Exhaust from an oil-sealed vacuum pump carries oil mist, which a pad of stainless wool strips out. This tray holds the pad up over the exhaust valve.

Take heights from the pump's flat iron deck. The valve lies on the deck, 82 x 16 mm and 5.3 mm high with its screws. Oil covers it to a depth of up to 20 mm, and the pad must stay out of that oil. A hood, screwed down afterwards, encloses everything: 86 x 33 mm inside, with the inner face of its roof at 36 mm. The pad measures 86 x 33 x 14 mm and should be squeezed slightly against that roof so that it cannot shift.

Up to 20.4 m³/h of gas must rise through the pad in pulses, two a turn, while the oil drips back. Expect 70 °C and some water vapour. The yearly quantity is 3,000.

What the pad needs is a table that stands in oil and lets gas through. A channel of 1 mm stainless 304 does this with two bends. It is laser cut, needs no mould, and does not rust when the exhaust is damp.

The tray is 23 mm high, so the pad lies 3 mm above the highest oil. Under the hood's roof 13 mm remain for the 14 mm pad. That squeeze holds the pad and presses the tray on the deck, so the tray needs no screws.

Outside it measures 85.4 x 32.4 mm, 0.3 mm less than the hood on every side, so the hood drops over it and then keeps it in place. The two long walls stand clear of the valve, and the ends are open to the oil.

Three windows of 20 x 22 mm pass the gas at about 0.00567 m³/s / 1,300 mm² = 4.4 m/s. The 4 mm webs between them carry the pad, and the windows end 4 mm short of the bends, which would otherwise distort them.

The part in CadQuery (millimetres):

```python
"""Mesh tray. Top down. It stands astride the reed inside the baffle, and presses the pad to the roof."""

import cadquery as cq

BAFFLE_W = 34
BAFFLE_L = 87
BAFFLE_T = 1
TRAY_H = 23
TRAY_PLAY = 0.3
MESH_WINDOW = (20, 22)
MESH_PITCH = 26

TRAY_W = BAFFLE_W - BAFFLE_T - 2 * TRAY_PLAY - 2 * BAFFLE_T + 2 * BAFFLE_T - BAFFLE_T + BAFFLE_T
TRAY_L = BAFFLE_L - BAFFLE_T - 2 * TRAY_PLAY


def trough(width, length, height, radius):
    """Block with its two long bottom edges rounded, standing on z = 0."""
    return (
        cq.Workplane("XY")
        .box(width, length, height, centered=(True, True, False))
        .edges("|Y and <Z")
        .fillet(radius)
    )


def mesh_windows():
    return (
        cq.Workplane("XY")
        .rarray(1, MESH_PITCH, 1, 3)
        .rect(*MESH_WINDOW)
        .extrude(BAFFLE_T)
        .edges("|Z")
        .fillet(3)
    )


# Sheet with an inner radius of one thickness
tray = (
    trough(TRAY_W, TRAY_L, TRAY_H, 2 * BAFFLE_T)
    .cut(trough(TRAY_W - 2 * BAFFLE_T, TRAY_L, TRAY_H, BAFFLE_T).translate((0, 0, BAFFLE_T)))
    .cut(mesh_windows())
)

result = tray
```
